A robot's camera yoke is driven by a servo on one side. On the other, it needs a plain bearing point, which this piece provides.

- It stands on the inner face of an upright plate 2.5 mm thick, over a 3.2 mm hole.
- The yoke's arm turns on it: 2.5 mm thick, 5.25 mm bore, its near face 3.9 mm from the upright.
- The servo side sets the arm's sideways position. This piece must not clamp it, but must stop it from slipping off if the yoke is pushed.
- The load is light: the yoke and camera weigh about 20 g. The arm swings through 180°.
- It must be removable from the outer side of the upright with a screwdriver.

Dry indoor use, 2,000 a year.

With only 20 g to carry, a plain post is enough and no separate bearing is needed. It is turned from free-cutting steel, and nickel plating gives the arm a smooth, rust-free surface to turn on.

The barrel is 4.96 mm across, 0.29 mm under the arm's bore, so small errors between the two sides of the yoke do not make it bind. It is 10 mm long. The arm takes up the stretch from 3.9 to 6.4 mm, which leaves 3.6 mm before the head. The head therefore touches nothing in normal use; at 10 mm across, it only keeps the arm from coming off.

The foot is tapped M3, 6 mm deep, in a hole drilled to 8 mm. A screw through the upright draws the foot against the plate. Since the barrel is wider than the 3.2 mm hole, it seats squarely on the face.

The model, in CadQuery:

```python
"""Tilt pivot."""

import cadquery as cq

PITCH = {2: 0.4, 2.5: 0.45, 3: 0.5, 4: 0.7}
POST_D = 4.96
POST_HEAD_D = 10
POST_HEAD_T = 1.5
POST_THREAD = 6
POST_DRILLED = 8
POST_CHAMFER = 0.3
HEAD_CHAMFER = 0.3
PIVOT_L = 10


def post(length):
    """A barrel with a plain head; its foot stands on z = 0."""
    return (
        cq.Workplane("XY")
        .circle(POST_D / 2)
        .extrude(length)
        .faces(">Z")
        .workplane()
        .circle(POST_HEAD_D / 2)
        .extrude(POST_HEAD_T)
        .faces(">Z")
        .edges()
        .chamfer(HEAD_CHAMFER)
        .faces("<Z")
        .edges()
        .chamfer(POST_CHAMFER)
    )


blank = post(PIVOT_L)
pivot = (
    blank
    .cut(cq.Workplane("XY").circle(3 / 2).extrude(POST_THREAD))
    .cut(cq.Workplane("XY").circle((3 - PITCH[3]) / 2).extrude(POST_DRILLED))
)

result = pivot
```
